The outer wing panel of a drone carries an aileron and its servo. This is the panel's lower skin; 60 are needed a year. Datum: x outward from the aircraft's centre, y aft, in the chord plane, mm.
- NACA 3414 section: chord 520, leading edge y -175 at x 250; chord 260, leading edge y -25 at x 2,400; straight between.
- The inner panel ends at x 950 and the wing tip begins at x 2,320.
- The aileron runs from x 1,250 to 2,250, hinged at 75% of the chord near the upper skin, and swings 20° each way. A web closes the wing ahead of it; the web's aft face is 3 ahead of the hinge line.
- A servo cover of 108 x 80 with 6 corners sits flush in this skin. Its centre is 98 ahead of the hinge line, measured square to it from its point at x 1,750, and so lies at x 1,747.8; its long side is parallel to that line.
- Air load 1.4 kPa, twist, rain.

A smooth outside and stiffness in twist call for cloth at 45° in epoxy, cured in a female mould. Two plies make 0.3 mm; a separate core and lining stiffen it from inside.

Along the aileron the skin ends 3 mm ahead of the hinge line, flush with the web, so its edge is bonded there and the aileron's lower edge has room to swing down. The cut-out is 2 mm longer than the aileron at each end. Beyond it the skin runs on to the trailing edge and closes against the upper one.

The servo opening is 109.2 x 81.2 mm with 6.6 mm corners, an even gap of 0.6 mm round the cover. It is turned with the hinge line, so that the servo's rod pulls square to the hinge.

The part in build123d (millimetres):

```python
"""Left outer lower skin."""

import math
from collections import namedtuple
from functools import cache
from build123d import *

GLUE = 0.08  # bond line
RIM = 0.075  # half the bond line between two skins
Foil = namedtuple("Foil", "x0 y0 chord0 x1 y1 chord1 thick camber")
HALF_SPAN, ROOT_X, JOINT_X, TIP_X = 2400, 250, 950, 2320
WING_FOIL = Foil(ROOT_X, -175, 520, HALF_SPAN, -25, 260, 0.14, 0.03)  # NACA 3414
SKIN = 0.3
TRAILING_EDGE = 2 * (SKIN + RIM)
SEAM = 0.4  # between panels
AILERON_X = 1750
AILERON_SPAN = 1000
AILERON_HINGE = 0.75
END_GAP = 2
HINGE_GAP = 1.8
HINGE_DEPTH = 3.2
HINGE_OFF = 3
SERVO = (37, 40, 20)  # standard case
ARM = 26
ROD = 90
COVER = (108, 80, 2.5)
COVER_Y = -8
CUT = Mode.SUBTRACT
UPPER, LOWER = 1, -1


def place(origin, z=(0, 0, 1), x=None):
    return Plane(origin=origin, x_dir=x, z_dir=z).location


def point(spot, x=0, y=0, z=0):
    return (spot * Pos(x, y, z)).position


def way(spot, x=0, y=0, z=0):
    return point(spot, x, y, z) - spot.position


def solve(miss, low, high):
    """Where miss changes its sign."""
    rising = miss(high) > 0
    for _ in range(32):
        middle = (low + high) / 2
        low, high = (low, middle) if (miss(middle) > 0) == rising else (middle, high)
    return middle


def curve(points, ends=None):
    return Edge.make_spline(points, ends, parameters=list(range(len(points))), scale=False)


def closed(*edges):
    """A wire of these curves, with a straight line wherever one ends short of the next."""
    gaps = [Edge.make_line(a @ 1, b @ 0) for a, b in zip(edges, (*edges[1:], edges[0])) if (a @ 1 - b @ 0).length > 1e-4]
    return Wire([*edges, *gaps])


def chord_at(foil, x):
    share = (x - foil.x0) / (foil.x1 - foil.x0)
    return foil.y0 + share * (foil.y1 - foil.y0), foil.chord0 + share * (foil.chord1 - foil.chord0)


def chord_y(foil, x, share):
    nose, chord = chord_at(foil, x)
    return nose + share * chord


def foil_z(foil, chord, s, side):
    """NACA four-digit section at the share s of the chord."""
    half = 5 * foil.thick * (0.2969 * math.sqrt(s) - 0.126 * s - 0.3516 * s ** 2 + 0.2843 * s ** 3 - 0.1036 * s ** 4)
    arch = foil.camber * (1 - ((s - 0.4) / (0.4 if s < 0.4 else 0.6)) ** 2)
    return chord * (arch + side * half) + side * TRAILING_EDGE / 2 * s


def foil_slope(foil, chord, s, side):
    return (foil_z(foil, chord, s + 1e-5, side) - foil_z(foil, chord, s - 1e-5, side)) / (2e-5 * chord)


def skin_z(foil, x, y, side, inset=0):
    nose, chord = chord_at(foil, x)
    s = (y - nose) / chord
    return foil_z(foil, chord, s, side) - side * inset * math.hypot(1, foil_slope(foil, chord, s, side))


def foil_curve(foil, x, side, inset=0, end=1, rim=0):
    """One side of the section at x, from the leading edge aft, `inset` under the surface."""
    nose, chord = chord_at(foil, x)
    points, steps = [Vector(x, nose + inset, side * rim)], 16
    for k in range(1, steps + 1):
        s = end * (1 - math.cos(math.pi / 2 * k / steps))
        lean = math.atan(foil_slope(foil, chord, s, side))
        points.append(Vector(x, nose + s * chord + side * inset * math.sin(lean) * (k < steps), foil_z(foil, chord, s, side) - side * inset * math.cos(lean)))
    return curve(points, [Vector(0, 0, points[1].Z - points[0].Z), Vector(0, 1, math.tan(lean)) * (end * chord * math.pi / 2 / steps)])


Skin = namedtuple("Skin", "foil x0 x1 side trim")


def skin_section(foil, x, side, end=1):
    return closed(foil_curve(foil, x, side, 0, end, RIM), foil_curve(foil, x, side, SKIN, end, RIM).reversed())


def trimmed(sections, trim):
    """The ruled body through these sections, less a sketch in plan."""
    with BuildPart() as part:
        add(Solid.make_loft(sections, ruled=True))
        if trim:
            extrude(trim, 100, dir=(0, 0, 1), both=True, mode=CUT)
    return part.part


def skin(shape):
    """An upper or lower skin from x0 to x1, less its trim."""
    return trimmed([skin_section(shape.foil, x, shape.side) for x in (shape.x0, shape.x1)], shape.trim)


def reach(foil, spot, x, z, side, inset=SKIN + GLUE):
    """How far a plate at spot runs along its own y, at (x, z), before it meets the skin."""
    def miss(y):
        p = point(spot, x, y, z)
        return p.Z - skin_z(foil, p.X, p.Y, side, inset)
    return solve(miss, -60, 30)


OUTER_ENDS = (JOINT_X + SEAM / 2, TIP_X - SEAM / 2)
Control = namedtuple("Control", "foil x span share hinge cover servo horn")


def control(foil, x, span, share):
    """A hinged surface in its panel: the hinge line (x along it), the servo's cover and shaft, and the hole in the horn."""
    a, b, middle = (Vector(at, chord_y(foil, at, share), skin_z(foil, at, chord_y(foil, at, share), UPPER) - HINGE_DEPTH) for at in (x - span / 2, x + span / 2, x))
    hinge = place(middle, (b - a).cross(Vector(0, 1, 0)), b - a)
    front, back = (reach(foil, hinge * Rot(90, 0, 0), 0, ROD - COVER_Y - end * COVER[1] / 2, LOWER, 0) for end in (-1, 1))
    cover = hinge * Pos(0, COVER_Y - ROD, (front + back) / 2) * Rot(math.degrees(math.atan2(back - front, COVER[1])), 0, 0)
    servo = cover * Pos(0, -COVER_Y, COVER[2] + SERVO[2] / 2)
    shaft = (hinge.inverse() * servo).position
    return Control(foil, x, span, share, hinge, cover, servo, (shaft.Y + ROD, shaft.Z - ARM))


AILERON = control(WING_FOIL, AILERON_X, AILERON_SPAN, AILERON_HINGE)


def fixed_edge(c, side):
    """Where the panel's skin ends ahead of the hinge line."""
    return -HINGE_GAP / 2 if side == UPPER else -HINGE_OFF


def hinge_y(c, x):
    return chord_y(c.foil, x, c.share)


def cover_spot(c):
    """The servo's cover in its panel's plan."""
    along = way(c.cover, x=1)
    return Location(Vector(*tuple(c.cover.position)[:2]), math.degrees(math.atan2(along.Y, along.X)))


def panel_skin(c, ends, side):
    """The skin of a panel that carries the surface c and its servo."""
    x0, x1 = c.x - c.span / 2 - END_GAP, c.x + c.span / 2 + END_GAP
    aft = chord_y(c.foil, x0, 1) + 20
    with BuildSketch() as trim:
        Polygon(*[(x, hinge_y(c, x) + fixed_edge(c, side)) for x in (x0, x1)], (x1, aft), (x0, aft), align=None)
        if side == LOWER:
            with Locations(cover_spot(c)):
                RectangleRounded(COVER[0] + 1.2, COVER[1] + 1.2, 6.6)
    return Skin(c.foil, *ends, side, trim.sketch)


@cache
def make_left_outer_lower_skin():
    return skin(panel_skin(AILERON, OUTER_ENDS, LOWER))


result = make_left_outer_lower_skin()
```
